- Houses a worm gear that lifts a 700 N load, and keeps its grease in.
- Datum: the wheel's axis, z from the closed end; y up.
- Wheel: 76 mm in diameter, 19 mm wide, mid-plane at z 30, with a 1.6 mm thrust washer on each side. Its 19 mm shaft runs in a 22.2 × 12.7 mm bush and ends at z 6.5. A rubber end cap, pressed in from outside, closes the 19 mm bore behind it.
- Worm: across the wheel at y 53, z 30; 41 mm in diameter, 40.4 mm long, a 1.6 mm washer at each end. It comes in already meshed with the wheel.
- Worm bearings: 22.2 mm spigots 7.8 mm long, 31.75 mm flanges outside.
- Cover and gasket start at z 53.5. Four 5/16 in bolts at x ±32, y ±32 clamp all to a frame.
- The frame's mount is at x 56.
- Worst load: 2.1 kN along the worm.
- Filling and draining needed. 120 a year.

Worm and wheel go in meshed, so the case is one deep pocket, open only on the cover's side. At 120 a year a casting pattern does not pay, and the case is milled from a block of aluminium 6061-T6, then anodised with the bores masked.

The wheel's room is 77 mm in diameter with a floor at z 18.7, which leaves 0.2 mm of play beside the washer. The worm's room is 44 mm square, giving 0.4 mm of end play. Its 8.5 mm corners let a 16 mm cutter in. The 8 mm side walls take the worm's thrust and hold the full bearing spigots.

Outside, the shape follows the contents: a 45.5 mm radius round the wheel, a 60 mm wide head over the worm, and ribs for the bolts. Round the flanges the ribs are cut back to a flat seat.

Three 1/8 NPT holes in the closed end and one in the top serve for draining and filling. Two 10-24 threads beside the worm close the cover where the four bolts are far away.

The model, in CadQuery:

```python
"""Gear case."""

import math
import cadquery as cq

IN = 25.4
SIDES = (-1, 1)
NO10_D, NO10_PITCH, NO10_DRILL = 4.83, IN / 24, 3.8
NPT_D, NPT_DRILL = 10.3, 8.7  # pipe thread, drawn parallel
GEARBOX_L = 60
COVER_T = 6
GASKET_GAP = 0.5
CASE_L, CASE_R, HEAD_W, HEAD_TOP = GEARBOX_L - COVER_T - GASKET_GAP, 45.5, 60, 82
BOLT_AT, BOLT_HOLE, LOBE_R = 32, 8.3, 10
BLEND_R = 6.5  # blends beside the bolt ribs
COVER_SCREW_IN, COVER_SCREW_DEPTH = 6, 12  # two screws close the cover beside the worm
PLUG_R = 30
FILLER_AT = (-17, 13)
GAUGE_DEPTH, FILLER_DEPTH = 12, 14  # the taper tap stops at its gauge depth, so that the plugs wedge
WORM_BOSS_L, SPOT_D = 14, 32  # the case's two bosses are bearings that are pressed in
MODULE = 2.5
TEETH = 28
WORM_PCD = 36
PITCH_R = MODULE * TEETH / 2
CENTRES = PITCH_R + WORM_PCD / 2
GEAR_W = 19
THRUST_T = 1.6
END_PLAY = 0.2
GEAR_S = GEARBOX_L / 2
ROOM_R, ROOM_FLOOR = 38.5, GEAR_S - GEAR_W / 2 - THRUST_T - END_PLAY
WORM_ROOM_W, WORM_ROOM_H, WORM_ROOM_R, WORM_FLOOR = 44, 44, 8.5, 8
DRUM_BORE = 3 / 4 * IN
BUSH_D = 7 / 8 * IN
BUSH_L = IN / 2

CASE_BOLTS = [(x * BOLT_AT, y * BOLT_AT) for x in SIDES for y in SIDES]
PLUGS = [(-PLUG_R, 0), (0, -PLUG_R), (PLUG_R, 0)]
COVER_SCREWS = [(side * (HEAD_W / 2 - COVER_SCREW_IN), HEAD_TOP - COVER_SCREW_IN) for side in SIDES]


def is_crease(edge):
    c = edge.Center()
    return any(1 < abs(c.y - y) and math.hypot(c.x - x, c.y - y) < LOBE_R + 0.01 for x, y in CASE_BOLTS)


def drilled(plane, origin, d, depth, points=((0, 0),)):
    return cq.Workplane(plane, origin=origin).pushPoints(points).circle(d / 2).extrude(depth)


case = (
    cq.Workplane("XY")
    .circle(CASE_R)
    .extrude(CASE_L)
    .union(cq.Workplane("XY").center(0, HEAD_TOP / 2).rect(HEAD_W, HEAD_TOP).extrude(CASE_L))
    .union(cq.Workplane("XY").pushPoints(CASE_BOLTS).circle(LOBE_R).extrude(CASE_L))
    .edges("|Z")
    .filter(is_crease)
    .fillet(BLEND_R)
)

worm_room = (
    cq.Workplane("XY", origin=(0, CENTRES, WORM_FLOOR))
    .rect(WORM_ROOM_W, WORM_ROOM_H)
    .extrude(CASE_L)
    .edges("|Z")
    .fillet(WORM_ROOM_R)
)
case = case.cut(drilled("XY", (0, 0, ROOM_FLOOR), 2 * ROOM_R, CASE_L)).cut(worm_room)

for side in SIDES:
    case = case.cut(drilled("YZ", (side * HEAD_W / 2, CENTRES, GEAR_S), SPOT_D, side * WORM_BOSS_L))

# case bolts and cover screws
case = (
    case.cut(drilled("XY", (0, 0, 0), BOLT_HOLE, CASE_L, CASE_BOLTS))
    .cut(drilled("XY", (0, 0, CASE_L), NO10_D, -COVER_SCREW_DEPTH, COVER_SCREWS))
    .cut(drilled("XY", (0, 0, CASE_L), NO10_DRILL, -(COVER_SCREW_DEPTH + 2 * NO10_PITCH), COVER_SCREWS))
)

# plugs and filler
filler = (FILLER_AT[0], HEAD_TOP, FILLER_AT[1])
case = (
    case.cut(drilled("XY", (0, 0, 0), NPT_DRILL, ROOM_FLOOR, PLUGS))
    .cut(drilled("XY", (0, 0, 0), NPT_D, GAUGE_DEPTH, PLUGS))
    .cut(drilled("XZ", filler, NPT_DRILL, FILLER_DEPTH))
    .cut(drilled("XZ", filler, NPT_D, GAUGE_DEPTH))
)

# bearing seats
case = (
    case.cut(drilled("XY", (0, 0, ROOM_FLOOR), BUSH_D, -BUSH_L))
    .cut(drilled("XY", (0, 0, 0), DRUM_BORE, ROOM_FLOOR))
    .cut(drilled("YZ", (-HEAD_W / 2, CENTRES, GEAR_S), BUSH_D, HEAD_W))
)

result = case
```
